Where a motor lead leaves the sealed motor housing of a prosthetic knee, rain must not follow it in. There are two such exits on each leg, so 3,000 pieces a year.

The lead is 2 mm across and has a plug on both ends before it is laid. It comes out forward along an open slot, 4 mm wide, in a plate 7.5 mm thick. The cylinder's flat underside closes the slot above; a soft foam gasket closes it below, flush with the plate's lower face. The piece is bedded in sealant. The lead needs room to bend behind the seal, which leaves at most 3 mm along the lead. It hardly moves in use, but a fitter may lift it out at a service. Temperatures run from -10 °C to about 70 °C beside the warm oil.

A plug won't pass a 2 mm hole, so the piece has a slit from its lower edge up to the hole and is opened round the lead. The slot must then press the slit shut. That sets the width at 4.8 mm, 0.4 mm over the slot on each side, which also takes up the slit's own 0.4 mm.

It is 7.9 mm high for the 7.5 mm slot, so it reaches the cylinder's underside with 0.4 mm to spare. Only soft foam backs it from below, though, and gives way, so the piece bears lightly on the cylinder; the sealant closes that joint, and is renewed when the lead has been out. The hole is 2 mm, equal to the lead, and gets its grip from the slot's sides, which press the 1.4 mm of rubber on each side of it to 1 mm. Its centre lies 2.8 mm above the lower edge, which keeps the slit short. Along the lead the piece is 2.4 mm long when free. Rubber keeps its volume, and its section of 34 mm² has only 27 to 28.5 mm² round the lead, so in the slot it swells to 2.9 to 3.0 mm, which uses up the 3 allowed.

EPDM stays soft in the cold, and stands water and warmth. The shape is the same all along the lead, so a simple flat mould forms it with hole and slit.

CAD program (FreeCAD, mm):

```python
"""Grommet. It goes round the lead by its slit, which the plate's slot then presses shut; z runs along the lead."""

import math
import FreeCAD as App
import Part
from FreeCAD import Vector

LEADS = {"oil": (-11.5, 0.9), "flexion": (-8.5, 2), "charge": (-5.5, 1.4), **{f"gauge {k}": (1.7 * k - 3.5, 0.9) for k in range(1, 5)}, "angle": (6.5, 1.2), "extension": (10.5, 2)}  # the second figure is the lead's diameter, the first is not used here; the motor leads are "flexion" and "extension", both 2 mm
MOTOR_PLATE = 7.5
SLOT_W = 4
GROMMET_L = 2.4
GROMMET_PRESS = 0.4
GROMMET_HOLE = 2.8

r = LEADS["flexion"][1] / 2
x = SLOT_W / 2 + GROMMET_PRESS
y0 = -GROMMET_HOLE
y1 = y0 + MOTOR_PLATE + GROMMET_PRESS
slit_x = GROMMET_PRESS / 2
slit_y = -math.sqrt(r**2 - slit_x**2)  # where the slit meets the lead's hole

outline = Part.makePolygon([
    Vector(slit_x, slit_y, 0),
    Vector(slit_x, y0, 0),
    Vector(x, y0, 0),
    Vector(x, y1, 0),
    Vector(-x, y1, 0),
    Vector(-x, y0, 0),
    Vector(-slit_x, y0, 0),
    Vector(-slit_x, slit_y, 0),
])
hole = Part.Arc(Vector(-slit_x, slit_y, 0), Vector(0, r, 0), Vector(slit_x, slit_y, 0)).toShape()
grommet = Part.Face(Part.Wire(outline.Edges + [hole])).extrude(Vector(0, 0, GROMMET_L))

result = grommet
Part.show(result)
```
